- The pin joins the two pairs of links in a circuit breaker's toggle, and two tension springs pull on it to snap the toggle over.
- Datum: the middle of the pin. Everything is symmetrical about it.
- Upper links lie at 4.2 to 7.2 mm and lower links at 7.4 to 9.9 mm on each side, all with 6.1 mm holes. They turn on the pin and must not spread.
- The springs hook on at 18 mm on each side. Their wire is 2.7 mm and their coils are 13.8 mm across.
- The side walls of the handle's lever stand at 25.2 mm. Neither the pin nor the coils may touch them.
- Each spring pulls with up to 35 N/mm × 9.4 mm of stretch = 330 N.
- Greased, 8,000 operations.
- One per breaker, 20,000 a year.

Because the springs hook on outside the links, a head at the pin's end could not hold the links together. I therefore make a plain pin, 6 mm across and 43 mm long, cut from wire on the heading line, with two grooves rolled in each half.

The inner grooves, 5 mm at the bottom, take E-clips 0.2 mm outside the lower links. The outer ones, 2.3 mm wide and 0.6 mm deep, hold the springs' hooks at 17.5 mm. At 18 mm, the brief's 13.8 mm coils would reach 24.9 mm from the middle, only 0.3 mm from the lever. In a groove 2.9 mm wide their hooks would slide 0.33 mm each way, because at its rim the round 2.7 mm wire is only 2.2 mm wide. The pin itself slides another 0.4 mm in the links' play and 0.4 mm with the crossbar that carries them, and the lever has 0.2 mm of play between its frames, so the coils would foul the lever by 1 mm. Nor can they simply move in, as at 17.5 mm they would foul the E-clips.

I therefore ask the springs' designer to wind them 12.5 mm across from 2.5 mm wire, which with the same 11 active coils keeps the 35 N/mm, and the lever's designer to move its hook holes in from 18 to 17.5 mm. The pin is drawn to suit, and the three must change together. The slide is then 0.1 + 0.4 + 0.4 + 0.2 = 1.1 mm, in a gap of 25.2 − 17.5 − 6.25 = 1.45 mm.

The clip groove is the weak section. A spring pulls 7.4 mm outside it, so 330 × 7.4 = 2,400 Nmm, or about 200 MPa in the 5 mm neck. Hardened 23MnB4 bears that with a wide margin and resists wear in the links' eyes. The pin is zinc plated. Its ends stay 3.7 mm from the lever.

The model, in FreeCAD:

```python
"""Knee pin."""

import FreeCAD as App
import Part
from FreeCAD import Vector

COPPER_T = 5
LOWER_T = 2.5
STEEL_T = 2
PIN_D = 6
HOLE = 6.1
PLAY = 0.2
CARRIER_IN = COPPER_T + PLAY
LOWER_X = CARRIER_IN + STEEL_T + PLAY
SPRING_X = 17.5
CLIP = (5, 11, 0.7)
PINS = {"Link pin": (PIN_D, 2 * (LOWER_X + LOWER_T + PLAY), CLIP)}
KNEE_L = 43
HOOK_GROOVE = (4.8, 2.3)  # the hook's 2.5 wire is only 2.1 wide at the rim


def groove(d, start, end):
    base = Vector(0, 0, start)
    ring = Part.makeCylinder(HOLE, end - start, base)
    return ring.cut(Part.makeCylinder(d / 2, end - start, base))


KNEE_GROOVES = [(d, *sorted((s * start, s * (start + wide)))) for s in (-1, 1) for d, start, wide in (
    (CLIP[0], PINS["Link pin"][1] / 2, CLIP[2] + 0.05), (HOOK_GROOVE[0], SPRING_X - HOOK_GROOVE[1] / 2, HOOK_GROOVE[1]))]  # for clips and spring hooks

pin = Part.makeCylinder(PIN_D / 2, KNEE_L, Vector(0, 0, -KNEE_L / 2))
pin = pin.makeChamfer(0.3, [e for e in pin.Edges if isinstance(e.Curve, Part.Circle)])
for place in KNEE_GROOVES:
    pin = pin.cut(groove(*place))

result = pin
Part.show(result)
```
